The folding arms of a spraying aircraft are locked by a threaded sleeve. Vibration must never unscrew it, so a catch holds it until someone lifts it on purpose. Datum: the arm's axis, with x = 0 at the locked sleeve's rear rim and +x outward.

- The fixed hinge half has a flat, 29 mm from the axis, from x = −19 to −2 and about 15 mm wide, with M3 threads at x = −15.5 and −9.5.
- The sleeve is 66 mm across. Its rear 14 mm is turned down to 62.8 mm.
- From x = 17 to 47 it has 24 lengthwise flutes, 1.5 mm deep, with floors 4 mm wide. One flank is square; the other is a ramp on the tightening side.
- Tightening must work without touching the catch.
- A gloved finger lifts it with 20 N at most.
- Outdoor use with spray and grit; 3,600 a year.

One leaf can be spring, tooth and finger tab, so there is no pivot to clog. I cut it by laser from 0.6 mm stainless 301 spring strip and bend it.

The foot is 12 mm wide and takes both screws. From there the leaf rises over the sleeve's rim, runs clear of its outside and dips into a flute at x = 22. There it has narrowed to 3.4 mm, which fits the 4 mm floor. The square flank stops it sideways; the ramp lifts it when the sleeve is tightened. Past the tooth the strip turns up as a tab.

The free length is 28.5 mm. At full width the stiffness would be 3 × 193,000 × 0.216 / 28.5³ = 5.4 N/mm; the taper brings it to about 4.6, and the extra strip in the steep rise to about 4.0. Bent 3° further than it sits, the tooth presses in with about 6 N. Lifting it 1.5 mm out takes about 12 N at the tooth, and about 7.5 N at the tab's end. Stress at the foot is then about 400 MPa. It peaks where the leaf has just narrowed, 17 mm from the tab's end: 7.5 × 17 / (3.4 × 0.6² / 6) = 625 MPa, which hard-rolled 301 stands.

The part in build123d (millimetres):

```python
"""Sleeve catch, drawn as it sits on the locked sleeve; it is made with 3 degrees more bend toward the arm's axis.

x = 0 lies 29 mm outward of the sleeve's rear rim; z = 0 is the hinge half's flat, and +z points away from the arm's axis.
"""

from collections import defaultdict, namedtuple
from build123d import *

ROOT_FLANGE_D = 60
SLEEVE_D = 66
SLEEVE_BACK = 29
FLUTE_DEPTH = 1.5
PITCH = {3: 0.5, 4: 0.7, 5: 0.8, 6: 1, 8: 1}
CLEAR = {3: 3.4, 4: 4.5, 5: 5.5, 6: 6.6, 8: 9}
DOWN = (0, 0, -1)
ON_FLOOR = (Align.CENTER, Align.CENTER, Align.MIN)
Bore = namedtuple("Bore", "at along d depth thread sink", defaults=(0, 0))


def drill(holes):
    sizes, sinks = defaultdict(list), defaultdict(list)
    for hole in holes:
        mouth = Plane(hole.at, z_dir=hole.along)
        sizes[hole.d, hole.thread or hole.depth].append(mouth)
        if hole.thread:
            sizes[hole.d - PITCH[hole.d], hole.depth].append(mouth)
        if hole.sink:
            sinks[hole.sink, hole.d - 0.2].append(mouth)
    for (d, depth), mouths in sizes.items():
        with Locations(*mouths):
            Cylinder(d / 2, depth, align=ON_FLOOR, mode=Mode.SUBTRACT)
    for (wide, narrow), mouths in sinks.items():
        with Locations(*mouths):
            Cone(wide / 2, narrow / 2, (wide - narrow) / 2, align=ON_FLOOR, mode=Mode.SUBTRACT)


def outline(points, radius=0):
    """A polygon with rounded corners; a third number gives a corner its own radius."""
    area = sum(a[0] * b[1] - b[0] * a[1] for a, b in zip(points, [*points[1:], points[0]]))
    with BuildSketch() as shape:
        Polygon(*[p[:2] for p in (points if area > 0 else points[::-1])], align=None)
        for x, y, *own in points:
            if r := (own or [radius])[0]:
                fillet(shape.vertices().sort_by_distance((x, y, 0))[0], r)
    return shape.sketch


def both_sides(points):
    """Half an outline, completed across the x axis."""
    return [*points, *[(x, -y, *r) for x, y, *r in points[::-1]]]


def strip_section(points, radius, thickness):
    """The edge view of a bent strip whose middle runs through the points."""
    with BuildSketch() as section:
        with BuildLine():
            FilletPolyline(*points, radius=radius + thickness / 2)
        trace(line_width=thickness)
    return section.sketch


def radial(x, r, angle):
    """A frame on a round about the x axis, whose z points outward; angle 0 is the top."""
    return Rot(angle, 0, 0) * Pos(x, 0, r)


CATCH_SEAT, CATCH_FOOT, CATCH_SCREWS = radial(0, ROOT_FLANGE_D / 2 - 1, 90), (-48, -35.5), (-44.5, -38.5)
CATCH_T = 0.6
CATCH_W = 12
CATCH_R = 2.5
TOOTH_W = 3.4
TOOTH_X = -7
FLUTE_R = SLEEVE_D / 2 - FLUTE_DEPTH
CATCH_RISE, TOOTH_Z = SLEEVE_D / 2 + 2 - CATCH_SEAT.position.length, FLUTE_R - CATCH_SEAT.position.length - 0.6
CATCH_PATH = [(CATCH_FOOT[0], CATCH_T / 2), (CATCH_FOOT[1] + 1.5, CATCH_T / 2), (-SLEEVE_BACK, CATCH_RISE), (TOOTH_X - 5, CATCH_RISE), (TOOTH_X, TOOTH_Z), (TOOTH_X + 10, TOOTH_Z + 7.5)]
CATCH_TAPER = (3 - SLEEVE_BACK, TOOTH_X - 7)


def catch_outline(wide, narrow, end):
    """Seen from above; it narrows to the tooth's width."""
    return outline(both_sides([(CATCH_FOOT[0], CATCH_W / 2), (wide, CATCH_W / 2), (narrow, TOOTH_W / 2), (end, TOOTH_W / 2)]))


with BuildPart() as part:
    extrude(Plane.XZ * strip_section(CATCH_PATH, CATCH_R, CATCH_T), CATCH_W / 2, both=True)
    extrude(catch_outline(*CATCH_TAPER, TOOTH_X + 12), 20, both=True, mode=Mode.INTERSECT)
    drill([Bore((x, 0, 1), DOWN, CLEAR[3], 2) for x in CATCH_SCREWS])

result = part.part
```
